- Datum: mounting face, z = 0, positive into the motor. The part mounts a servo motor and holds its front bearing and seal.
- Machine: pad 85 mm square, not to be overhung; 60 mm register bore. Either M5 or M6 bolts on a 98.4 mm circle, or M5 screws from the machine on a 75 mm circle, all on the diagonals.
- Stator housing: face at z = 10, 63 mm bore, 15 mm free depth. Eight M2.5 threads on a 75 mm circle, 13.5° either side of the diagonals; dowel 2 mm, 34.5 mm below the axis.
- Bearing 12 x 28 x 8 at z = 10 to 18: 93 N radial, located both ways.
- Shaft seal 12 x 25 x 7 at z = 1 to 8.
- Shaft circlip at z = 9 to 10: it turns with the shaft, sweeps 18.1 mm, and is fitted from the front before the seal.
- Winding: copper 18.5 to 28.75 mm from the axis, forward to z = 9; its ties reach 29.25 mm and z = 7.75. Film wraps its outside; elsewhere it needs 2 mm of air.
- Rotor starts at z = 23.
- IP66; 1,000 a year.

Seal, bearing, pilot and spigot must share one axis, so the piece is turned from both sides of 6061-T6 flat bar and then milled and drilled. A profile or casting would still need all that turning.

The plate is 85 mm square and 10 mm thick, with a 60 mm pilot 2 mm high. It has four 6.5 mm holes and four M5 threads for the two patterns. The eight assembly screws sink into counterbores 3.5 mm deep, clear of the machine's face.

Behind the plate, a 59.5 mm pocket reaches forward to z = 6.5, leaving 2.5 mm ahead of the copper. The bearing boss is 33 mm across: 2.5 mm of wall round the bearing, and 2 mm of air to the copper. It ends at z = 21.5, short of the rotor. A shoulder and a circlip groove trap the bearing.

The spigot is 0.04 mm under its bore. Its groove, 0.73 mm deep, leaves 0.75 mm to the bore, which squeezes a 1 mm O-ring by a quarter.

The part in CadQuery (millimetres):

```python
"""Flange. z = 0 is the mounting face."""

import math
import cadquery as cq

CLEARANCE_HOLE = {2.5: 2.9, 3: 3.4}
LEAD_IN = 0.5  # chamfer on the ends of the spigot, the boss and the bearing's bore
EDGE_BREAK = 0.3
SPIGOT_PLAY = 0.04  # off the spigot's diameter
FLANGE, FLANGE_T, FLANGE_R = 85, 10, 6
BOLT_CIRCLE, BOLT_HOLE = 98.4, 6.5  # bolt circle of the NEMA 34 frame
PILOT_D, PILOT_H = 60, 2  # pilot of the IEC FT75 face
SCREW_CIRCLE, FACE_THREAD = 75, 5  # its four tapped holes; the eight assembly screws lie on this circle too
SCREW_SPREAD = 13.5  # degrees to each side of a diagonal
SIDE_SCREWS = [diagonal + way * SCREW_SPREAD for diagonal, way in ((45, -1), (135, 1), (225, -1), (315, 1))]
TOP_SCREWS = [90 - angle for angle in SIDE_SCREWS]
FLANGE_SCREW = 2.5
FLANGE_CBORE_D = 4.8
FLANGE_CBORE_H = 3.5
FRONT_BORE = 63
SPIGOT_L = 7.5
POCKET_D = 59.5
FRONT_POCKET_AT = 6.5
FLANGE_ORING = (1, 1.4, 0.75)
ORING_FROM_FACE = 2
DOWEL_D = 2
DOWEL_R = 34.5
DOWEL_SEAT_L = 7
FRONT_BEARING, FRONT_BEARING_AT = (12, 28, 8, 17.1), 10  # ISO 15 size 6001: bore, outside, width, inner ring
SEAL_OD, SEAL_W, SEAL_AT, SEAL_LAND_D = 25, 7, 1, 22  # DIN 3760 seal
BOSS_D, FRONT_BOSS_AT = 33, 21.5  # round the bearing
BORE_CLIP_GROOVE = 29.4
BORE_CLIP_SLOT = 1.3
BORE_CLIP_AT = FRONT_BEARING_AT + FRONT_BEARING[2]


def polar(radius, angle):
    return radius * math.cos(math.radians(angle)), radius * math.sin(math.radians(angle))


def screw_points(angles):
    return [polar(SCREW_CIRCLE / 2, angle) for angle in angles]


def rims(body, *places):
    """The round edges about the z axis, each given by its diameter and height."""
    def is_rim(e):
        if e.geomType() != "CIRCLE":
            return False
        c = e.Center()
        return math.hypot(c.x, c.y) < 1e-3 and any(
            abs(2 * e.radius() - diameter) < 1e-3 and abs(c.z - z) < 1e-3 for diameter, z in places)

    return body.edges().filter(is_rim)


def disc(diameter, z0, z1):
    return cq.Workplane("XY", origin=(0, 0, z0)).circle(diameter / 2).extrude(z1 - z0)


def oring_groove(register, z, size):
    _, width, depth = size
    return (
        cq.Workplane("XY", origin=(0, 0, z - width / 2))
        .circle(register / 2)
        .circle(register / 2 - depth)
        .extrude(width)
    )


spigot_d, spigot_end = FRONT_BORE - SPIGOT_PLAY, FLANGE_T + SPIGOT_L
flange = (
    cq.Workplane("XY")
    .box(FLANGE, FLANGE, FLANGE_T, centered=(True, True, False))
    .edges("|Z").fillet(FLANGE_R)
    .faces("|Z").edges().chamfer(EDGE_BREAK)
    .union(disc(PILOT_D, -PILOT_H, 0))
    .union(disc(spigot_d, FLANGE_T, spigot_end))
    .cut(oring_groove(FRONT_BORE, FLANGE_T + ORING_FROM_FACE, FLANGE_ORING))
    .cut(disc(POCKET_D, FRONT_POCKET_AT, spigot_end))  # room for the end turns
    .union(disc(BOSS_D, FRONT_POCKET_AT, FRONT_BOSS_AT))
    .cut(disc(SEAL_OD, -PILOT_H, SEAL_AT + SEAL_W))
    .cut(disc(SEAL_LAND_D, 0, FRONT_BEARING_AT))
    .cut(disc(FRONT_BEARING[1], FRONT_BEARING_AT, FRONT_BOSS_AT))
    .cut(disc(BORE_CLIP_GROOVE, BORE_CLIP_AT, BORE_CLIP_AT + BORE_CLIP_SLOT))
)
flange = rims(flange, (PILOT_D, -PILOT_H), (SEAL_OD, -PILOT_H), (POCKET_D, spigot_end)).chamfer(EDGE_BREAK)
flange = rims(
    flange, (spigot_d, spigot_end), (BOSS_D, FRONT_BOSS_AT), (FRONT_BEARING[1], FRONT_BOSS_AT)
).chamfer(LEAD_IN)

mounting_face = cq.Workplane("XY")
screws = screw_points(SIDE_SCREWS + TOP_SCREWS)
flange = (
    flange
    .copyWorkplane(mounting_face)
    .polarArray(BOLT_CIRCLE / 2, 45, 360, 4).circle(BOLT_HOLE / 2).cutBlind(FLANGE_T)
    .copyWorkplane(mounting_face)
    .polarArray(SCREW_CIRCLE / 2, 45, 360, 4).circle(FACE_THREAD / 2).cutBlind(FLANGE_T)
    .copyWorkplane(mounting_face)
    .pushPoints(screws).circle(FLANGE_CBORE_D / 2).cutBlind(FLANGE_CBORE_H)
    .copyWorkplane(mounting_face)
    .pushPoints(screws).circle(CLEARANCE_HOLE[FLANGE_SCREW] / 2).cutBlind(FLANGE_T)
    .copyWorkplane(cq.Workplane("XY", origin=(0, 0, FLANGE_T)))
    .pushPoints([(0, -DOWEL_R)]).circle(DOWEL_D / 2).cutBlind(-(DOWEL_SEAT_L + 1))
)

result = flange
```
